Upper body of a child's floor robot; 3,000 a year. Datum: mat level under its middle; x left, y aft, z up.

It sits on a 75 x 130 rim at z 11, round a lip 3 high, set in 1.45. Case screws of 2.5, with their heads at z 41, come up through seats at z 43, in sockets 6 across and 1 deep, at (±28, −55.5) and (0, 55.5).

The key board's top lies at z 45.4, on screws at (±9.5, −44.7), (±13, −23.2), (±9.5, −1.7) and (±18.3, 33). Keys stand at (0, −23.2), 21.5 from it each way, and at (±18.3, 40.8); 5 mm lamps at (±13.5, −55). The four keys round the first are arrows that point away from it, 9.7 x 6.4; the others are oblongs of 10.2 x 6.

Front: eye stems of 4.2 at x ±18.4, z 38.2; a charging socket, mouth at y −63, z 27.2, whose plug has a 5.4 long shell and must enter 3.5; lamps 7 below must show. The socket's charger board stands in rails on the tray, its top at z 33.2 and its back at y −56; the shell must keep it down and back it against the plug. The shroud on its front is 28.8 wide and reaches y −63. Rear: a 13.4 x 8.8 switch at x −18, z 30.

Children lean on it with 100 N.

The shell is a deep ABS box with holes in three directions, so it is injection moulded with one slide for the face and one for the rear switch. Walls are 2 mm and lean in by 1 degree, and the roof is at z 53.

Bosses 5.6 mm across hang from the roof to the board and to the case screws. Ribs tie the three case bosses to the walls. With a pair of board screws 9.5 mm either side of the back key, a 100 N push there pulls about 50 N on each.

Key holes follow the caps with 0.2 mm a side.

The charging hole is a half-moon mouth, 12.5 x 6 mm. The wall's outer face is 1.7 mm ahead of the socket, so the plug can enter its full 3.5 mm. Behind it the wall is recessed to 1.5 mm, and to 1.1 mm before the charge lamps, which glow through it. A rib under the roof ends 0.4 mm above the charger board, and its prong reaches down behind the board, 0.1 mm from it.

A rebate at the rim leaves a 1.3 mm skirt, with 0.15 mm to the tray's lip. Under the mouth the charge lamps' recess runs down through the skirt, and leaves 1.1 mm over a width of 9 mm.

CAD program (FreeCAD, mm):

```python
"""Shell."""

import FreeCAD as App
import Part
from FreeCAD import Vector
from math import asin, atan2, cos, degrees, hypot, radians, sin, sqrt, tan

WIDTH, LENGTH, CORNER = 75, 130, 3
BOTTOM = 3  # ground clearance
SEAM, ROOF = BOTTOM + 8, BOTTOM + 50
WALL, DRAFT, RIB_DRAFT = 2, 1, 0.5
CEILING = ROOF - WALL
ROOF_EDGE = 0.5
SKIRT = 1.3
LIP_HIGH = 3
PLAY, FIT, LASH = 0.1, 0.2, 0.4  # room a side in one hole, between parts that meet at several places, and at the end of a stack
RIB, ROOT, LEAD_IN = 1.35, 0.5, 0.3  # ribs, inside radii and lead-ins
LEAN, RIB_LEAN = tan(radians(DRAFT)), tan(radians(RIB_DRAFT))
EYE_X = 18.4
EYE_Z = 38.2
STEM_D = 4.2
MOUTH_W, MOUTH_H, MOUTH_TOP, MOUTH_CORNER = 12.6, 6, 29.2, 0.8
CROSS_Y, CROSS_ARM = -23.2, 21.5
REAR_KEY_X, REAR_KEY_Y = 18.3, 40.8
OBLONG_W, OBLONG_L, OBLONG_CORNER = 10.2, 6, 1.3  # its ends are arcs about its middle
ARROW_W, ARROW_BACK, ARROW_TIP, ARROW_CORNER, ARROW_NOSE = 12.6, 2.9, 4.7, 1.3, 2.2  # the triangle before it is rounded
LAMP_X, LAMP_Y, LAMP_D = 13.5, -55, 5
ARROWS = {"forward": (0, CROSS_Y - CROSS_ARM, 180), "back": (0, CROSS_Y + CROSS_ARM, 0),
          "left": (CROSS_ARM, CROSS_Y, -90), "right": (-CROSS_ARM, CROSS_Y, 90)}
OBLONGS = {"wait": (0, CROSS_Y, 0), "clear": (-REAR_KEY_X, REAR_KEY_Y, 0), "play": (REAR_KEY_X, REAR_KEY_Y, 0)}
LAMPS = [(LAMP_X, LAMP_Y), (-LAMP_X, LAMP_Y)]
PILOT_D = 2
BOSS_D = 5.6
BOSS_FLOOR = 1.5
SOCKET_DEEP = 1
TOWER_X = 28
TOWER_Y = 55.5
TOWER_SEAT = 43
TOWERS = [(TOWER_X, -TOWER_Y), (-TOWER_X, -TOWER_Y), (0, TOWER_Y)]  # the case screws
BOARD_T, BOARD_TOP = 1.6, 45.4
BOARD_ROWS = [(9.5, CROSS_Y - CROSS_ARM), (13, CROSS_Y), (9.5, CROSS_Y + CROSS_ARM), (REAR_KEY_X, 33)]
BOARD_HOLES = [(side * x, y) for x, y in BOARD_ROWS for side in (1, -1)]
USB_LONG = 5.4
USB_Z, USB_FACE = MOUTH_TOP - 2, -63  # the plug's 5.4 long shell enters by its full 3.5
CHARGER_ABOVE = 6
CHARGER_BACK = USB_FACE + USB_LONG + BOARD_T
CHARGE_LAMP_Y = -7
WINDOW_W = 8
WINDOW_H = 3.4
SHROUD_W = 28.8
SHROUD_RAMP = 3.2
RECESS_WALL, GLOW_WALL = 1.5, 1.1  # the front wall before the shroud, and where the charge lamps shine through it
FORK_DEEP, FORK_T, FORK_PRONG, FORK_RAMP = 5, 1.6, 4.5, 3
ROCKER_X = -18
ROCKER_Z = 30
ROCKER_W = 13.4
ROCKER_H = 8.8
Z_AXIS = Vector(0, 0, 1)


def wall_plane(way, x, z):
    """The outside of the front (-1) or rear (+1) wall at x and z: its normal points outward, its y upward."""
    turn = App.Rotation(Vector(-way, 0, 0), Vector(0, -way * LEAN, 1), Vector(0, way, LEAN), "ZXY")
    return App.Placement(Vector(x, way * (LENGTH / 2 - (z - SEAM) * LEAN), z), turn)


FACE = wall_plane(-1, 0, EYE_Z)


# A rounded plan is a list of its arcs, counterclockwise: x, y, radius, first and last angle
def body_outline(inset):
    """The plan of the body, inset from the seam's outline."""
    r = max(CORNER - inset, 1.5)
    x, y = WIDTH / 2 - inset - r, LENGTH / 2 - inset - r
    return [(x, y, r, 0, 90), (-x, y, r, 90, 180), (-x, -y, r, 180, 270), (x, -y, r, 270, 360)]


def arrow_outline(grow=0):
    side = atan2(ARROW_W / 2, ARROW_BACK + ARROW_TIP)  # the way that the right side faces
    nose_y = ARROW_TIP - ARROW_NOSE / sin(side)
    y = ARROW_CORNER - ARROW_BACK
    x = ((ARROW_TIP - y) * sin(side) - ARROW_CORNER) / cos(side)
    turn = degrees(side)
    return [(x, y, ARROW_CORNER + grow, -90, turn),
            (0, nose_y, ARROW_NOSE + grow, turn, 180 - turn),
            (-x, y, ARROW_CORNER + grow, 180 - turn, 270)]


def oblong_outline(grow=0):
    y = OBLONG_L / 2 - OBLONG_CORNER
    x = sqrt((OBLONG_W / 2 - OBLONG_CORNER) ** 2 - y ** 2)
    turn = degrees(atan2(y, x))
    end, corner = OBLONG_W / 2 + grow, OBLONG_CORNER + grow
    return [(0, 0, end, -turn, turn), (x, y, corner, turn, 90), (-x, y, corner, 90, 180 - turn),
            (0, 0, end, 180 - turn, 180 + turn), (-x, -y, corner, 180 + turn, 270), (x, -y, corner, 270, 360 - turn)]


def mouth_outline():
    a, b, r = MOUTH_W / 2, MOUTH_H, MOUTH_CORNER
    # Where the corner's arc touches the ellipse
    t = 0
    for _ in range(40):
        t = asin(r / (b - r * a / hypot(b * cos(t), a * sin(t))))
    x = a * cos(t) - r * b * cos(t) / hypot(b * cos(t), a * sin(t))
    turn = degrees(atan2(a * sin(t), b * cos(t)))
    half_turn = radians(180)
    ellipse = Part.Ellipse(Vector(0, MOUTH_TOP, 0), a, b)
    face = Part.Face(Part.Wire([
        Part.ArcOfEllipse(ellipse, half_turn + t, 2 * half_turn - t).toShape(),
        Part.makeCircle(r, Vector(x, MOUTH_TOP - r, 0), Z_AXIS, -turn, 90),
        Part.makeLine(Vector(x, MOUTH_TOP, 0), Vector(-x, MOUTH_TOP, 0)),
        Part.makeCircle(r, Vector(-x, MOUTH_TOP - r, 0), Z_AXIS, 90, 180 + turn)]))
    return face.rotated(Vector(0, 0, 0), Vector(1, 0, 0), 90)


def ends(edge):
    return edge.valueAt(edge.FirstParameter), edge.valueAt(edge.LastParameter)


def plan_edges(plan, inset, z):
    """The arcs of a plan, and the lines between them, inset at height z."""
    arcs = [Part.makeCircle(r - inset, Vector(x, y, z), Z_AXIS, first, last) for x, y, r, first, last in plan]
    edges = []
    for arc, after in zip(arcs, arcs[1:] + arcs[:1]):
        edges.append(arc)
        start, end = ends(arc)[1], ends(after)[0]
        if start.distanceToPoint(end) > 1e-5:
            edges.append(Part.makeLine(start, end))
    return edges


def solid_within(faces):
    """The solid that the faces enclose, with every face turned outward."""
    skin = Part.makeShell(faces)
    if skin.Volume < 0:
        faces = skin.Faces
        for face in faces:
            face.reverse()
        skin = Part.makeShell(faces)
    return Part.makeSolid(skin)


def solid_between(low, high):
    """The solid between two outlines with matching lines and arcs."""
    faces = [Part.Face(Part.Wire(low)), Part.Face(Part.Wire(high))]
    for a, b in zip(low, high):
        (a1, a2), (b1, b2) = ends(a), ends(b)
        if isinstance(a.Curve, Part.Circle):
            angle = degrees(a.LastParameter - a.FirstParameter)
            faces.append(Part.makeLine(a1, b1).revolve(a.Curve.Center, Z_AXIS, angle))
        else:
            faces.append(Part.Face(Part.makePolygon([a1, a2, b2, b1, a1])))
    return solid_within(faces)


def drafted(plan, high, lean=LEAN, z=0):
    """A plan at height z, raised with its sides leaning in."""
    return solid_between(plan_edges(plan, 0, z), plan_edges(plan, high * lean, z + high))


def rounded_top(block, radius, z):
    """A block with the edges of its top, at height z, rounded."""
    rounded = block.makeFillet(radius, [e for e in block.Edges if e.CenterOfMass.z > z - 0.01])
    return solid_within(rounded.Faces)


def drafted_block(x, y, z, wide, long, high, lean):
    """A rectangle about x and y at height z, raised (or sunk, if high is negative) with its sides leaning in."""
    outlines = []
    for inset, level in ((0, z), (abs(high) * lean, z + high)):
        dx, dy = wide / 2 - inset, long / 2 - inset
        corners = [Vector(x + i * dx, y + j * dy, level) for i, j in ((-1, -1), (1, -1), (1, 1), (-1, 1), (-1, -1))]
        outlines.append(Part.makePolygon(corners).Edges)
    return solid_between(*outlines)


def boss(high, root):
    """A drafted screw boss on z = 0, with its pilot hole running down to root."""
    r, top, foot = PILOT_D / 2, BOSS_D / 2, BOSS_D / 2 + high * RIB_LEAN
    # Arc at the foot
    bend = ROOT - PLAY
    angle = atan2(high - LEAD_IN, top - foot)
    reach = bend / tan(angle / 2)
    low = Vector(foot + reach, 0, 0)
    middle = Vector(foot + reach - bend * cos(angle / 2), 0, bend - bend * sin(angle / 2))
    up = Vector(foot + reach * cos(angle), 0, reach * sin(angle))
    section = Part.makePolygon([
        up, Vector(top, 0, high - LEAD_IN), Vector(top - LEAD_IN, 0, high),
        Vector(r + LEAD_IN, 0, high), Vector(r, 0, high - LEAD_IN),
        Vector(r - (high - root) * RIB_LEAN, 0, root), Vector(foot + ROOT, 0, root), Vector(foot + ROOT, 0, 0), low])
    face = Part.Face(Part.Wire(section.Edges + [Part.Arc(low, middle, up).toShape()]))
    return face.revolve(Vector(0, 0, 0), Z_AXIS, 360)


def shell_room():
    # The hollow of the shell, with its rebate, a recess for the charger's shroud, and a deeper one before the charge lamps
    room = rounded_top(drafted(body_outline(WALL), CEILING - SEAM, z=SEAM), ROOT, CEILING)
    parts = [drafted(body_outline(SKIRT), LIP_HIGH + 2 * PLAY, z=SEAM)]
    for wall, wide, top in ((RECESS_WALL, SHROUD_W, CHARGER_ABOVE - SHROUD_RAMP), (GLOW_WALL, WINDOW_W, CHARGE_LAMP_Y)):
        high = USB_Z + top + WINDOW_H / 2 - SEAM
        parts.append(drafted_block(0, wall - LENGTH / 2 + WALL / 2, SEAM, wide + 2 * (LASH + high * LEAN), WALL, high, LEAN))
    return room.multiFuse(parts).removeSplitter()


shell = rounded_top(drafted(body_outline(0), ROOF - SEAM, z=SEAM), ROOF_EDGE, ROOF)
shell = shell.cut(shell_room())

# Bosses of the case screws, tied to the walls, and the bosses of the main board
tie_low = TOWER_SEAT + 2 * SOCKET_DEEP
tie_x, tie_y = WIDTH / 2 - WALL - TOWER_X, LENGTH / 2 - WALL - TOWER_Y
added, pilots = [], []
for x, y in TOWERS:
    if x:
        added.append(drafted_block(x * (1 + (tie_x + PILOT_D) / 2 / TOWER_X), y, CEILING,
                                   tie_x - PILOT_D, RIB, tie_low - CEILING, RIB_LEAN))
    added.append(drafted_block(x, y * (1 + (tie_y + PILOT_D) / 2 / TOWER_Y), CEILING,
                               RIB, tie_y - PILOT_D, tie_low - CEILING, RIB_LEAN))
for places, end in ((TOWERS, TOWER_SEAT), (BOARD_HOLES, BOARD_TOP)):
    post = boss(CEILING - end, BOSS_FLOOR - WALL)
    for x, y in places:
        pilots.append(Part.makeCylinder(PILOT_D / 2, WALL - BOSS_FLOOR, Vector(x, y, CEILING)))
        place = App.Placement(Vector(x, y, CEILING), App.Rotation(Vector(1, 0, 0), 180))
        added.append(post.transformed(place.toMatrix()))

# Rib that keeps the charger board down in its rails; its ramped prong slides down behind the board, and backs it against the plug
charger_top, fork_long = USB_Z + CHARGER_ABOVE, CHARGER_BACK + FORK_PRONG + LENGTH / 2 - WALL
fork = drafted_block(0, WALL - LENGTH / 2 + fork_long / 2, CEILING, FORK_T, fork_long,
                     charger_top - FORK_DEEP - CEILING, RIB_LEAN)
notch = [Vector(-FORK_T, CHARGER_BACK + PLAY + y, charger_top + z) for y, z in (
    (-fork_long, LASH), (-fork_long, -FORK_DEEP), (FORK_RAMP, -FORK_DEEP), (LEAN, -1), (0, LASH))]
fork = fork.cut(Part.Face(Part.makePolygon(notch + notch[:1])).extrude(Vector(2 * FORK_T, 0, 0)))
added.append(fork)
shell = shell.cut(pilots).multiFuse(added).removeSplitter()

# Key and lamp holes
holes = []
for places, outline in ((ARROWS, arrow_outline), (OBLONGS, oblong_outline)):
    for x, y, angle in places.values():
        place = App.Placement(Vector(x, y, CEILING), App.Rotation(Z_AXIS, angle)).toMatrix()
        holes.append(drafted(outline(FIT), WALL).transformed(place))
        holes.append(drafted(outline(FIT + LEAD_IN), 2 * LEAD_IN, 1).transformed(place))
for x, y in LAMPS:
    holes.append(Part.makeCylinder(LAMP_D / 2 + FIT, WALL, Vector(x, y, CEILING)))
    holes.append(Part.makeCone(LAMP_D / 2 + FIT + LEAD_IN, LAMP_D / 2 + FIT, LEAD_IN, Vector(x, y, CEILING)))

# Mouth, and the holes for the eyes' stems
holes.append(mouth_outline().translated(Vector(0, -LENGTH / 2, 0)).extrude(Vector(0, 2 * WALL, 0)))
for x in (EYE_X, -EYE_X):
    place = (FACE * App.Placement(Vector(x, 0, 0), App.Rotation())).toMatrix()
    stem = Part.makeCylinder(STEM_D / 2 + PLAY, WALL + 1, Vector(0, 0, -WALL - 1))
    lead_in = Part.makeCone(STEM_D / 2 + PLAY, STEM_D / 2 + PLAY + LEAD_IN, LEAD_IN, Vector(0, 0, -LEAD_IN))
    holes += [stem.transformed(place), lead_in.transformed(place)]

# Cut-out of the rocker switch
rocker_w, rocker_h = ROCKER_W + 2 * PLAY, ROCKER_H + 2 * PLAY
holes.append(Part.makeBox(rocker_w, 2 * WALL, rocker_h,
                          Vector(ROCKER_X - rocker_w / 2, LENGTH / 2 - 2 * WALL, ROCKER_Z - rocker_h / 2)))

for hole in holes:
    shell = shell.cut(hole)

result = shell.removeSplitter()
Part.show(result)
```
